Where the coils of a three-phase, 230 V winding cross behind and before the stator, two of different phases lie one over the other, and this piece insulates them at nine places on each end, or 14,400 a year. Seen along the motor's axis, both coil ends are bands 7.3 mm thick with round noses, one at a radius of 42.15 mm with its nose at 0° and the other at 34.5 mm with its nose at 20°, and they overlap between those angles. The bands reach from 10 to 24 mm beyond the iron's face, grow as hot as 145 °C, and are laced and soaked in resin afterwards.

The coils leave a gap of 7.65 − 7.3 = 0.35 mm, so the film can be 0.25 mm thick. PET-based class F laminate is cut on a steel-rule die as a plain strip and formed hot.

A flat piece between the layers would leave the noses bare, just where one coil passes the other. The strip is formed to an S instead. Its middle follows the gap at a radius of 38.3 mm. Each end then turns 120° round a nose, with a mean radius of 3.8 mm, and ends in a straight lip of 1.5 mm. The hooks also hold it in place until the resin sets.

It is 19 mm wide against the bands' 14, so 2.5 mm stands out on both edges and lengthens the path from coil to coil. The inner edge still keeps 7.5 mm from the iron.

The part in FreeCAD (millimetres):

```python
"""Phase separator. Z lies along the motor's axis; z = 0 is the middle of the strip's width, 17 mm beyond the iron's face."""

import math
import FreeCAD as App
import Part
from FreeCAD import Vector

SLOTS = 18
SLOT_PITCH = 360 / SLOTS
FILM_T = 0.25
END_INNER_R = 34.5
END_LAYER = 7.65
END_FROM = 10
END_TO = 24
SEPARATOR_LAP = 2.5  # a phase separator stands so far beyond the end turns, on both edges
HOOK_ANGLE, HOOK_LIP, HOOK_FLAT = 120, 1.5, 0.3  # it wraps the nose of each coil, and ends 4.8 or more past the place where the coils part

WIDTH = END_TO - END_FROM + 2 * SEPARATOR_LAP
Z_AXIS = Vector(0, 0, 1)


def separator_bends():
    """Radius and angle of the film's middle: round the outer coil's nose, between the two layers, and round the inner coil's nose."""
    layers = END_INNER_R + END_LAYER / 2
    return [(END_LAYER / 2, -HOOK_ANGLE), (layers, SLOT_PITCH - 2 * math.degrees(HOOK_FLAT / layers)), (END_LAYER / 2, HOOK_ANGLE)]


def separator_path(offset):
    """From the outer lip to the inner one."""
    outer, (radius, angle), inner = separator_bends()
    z = Vector(0, 0, -WIDTH / 2)
    hooks, starts, tips = [], [], []
    for way, (hook_r, hook_angle) in ((-1, outer), (1, inner)):
        turn = App.Rotation(Z_AXIS, (SLOT_PITCH + way * angle) / 2)
        radial = turn.multVec(Vector(1, 0, 0))
        along = turn.multVec(Vector(0, way, 0))
        start = radial * (radius + offset) + z
        flat = start + along * HOOK_FLAT
        centre = radial * (radius - way * hook_r) + along * HOOK_FLAT + z
        half = App.Rotation(Z_AXIS, way * hook_angle / 2)
        full = App.Rotation(Z_AXIS, way * hook_angle)
        hook_middle = centre + half.multVec(flat - centre)
        hook_end = centre + full.multVec(flat - centre)
        tip = hook_end + full.multVec(along) * HOOK_LIP
        hooks.append([
            Part.LineSegment(start, flat).toShape(),
            Part.Arc(flat, hook_middle, hook_end).toShape(),
            Part.LineSegment(hook_end, tip).toShape(),
        ])
        starts.append(start)
        tips.append(tip)
    top = App.Rotation(Z_AXIS, SLOT_PITCH / 2).multVec(Vector(radius + offset, 0, 0)) + z
    middle = Part.Arc(starts[0], top, starts[1]).toShape()
    return hooks[0][::-1] + [middle] + hooks[1], tips


near_edges, near_tips = separator_path(-FILM_T / 2)
far_edges, far_tips = separator_path(FILM_T / 2)
outer_end, inner_end = [Part.LineSegment(a, b).toShape() for a, b in zip(near_tips, far_tips)]
profile = Part.Wire(near_edges + [inner_end] + far_edges[::-1] + [outer_end])
separator = Part.Face(profile).extrude(Vector(0, 0, WIDTH))

result = separator
Part.show(result)
```
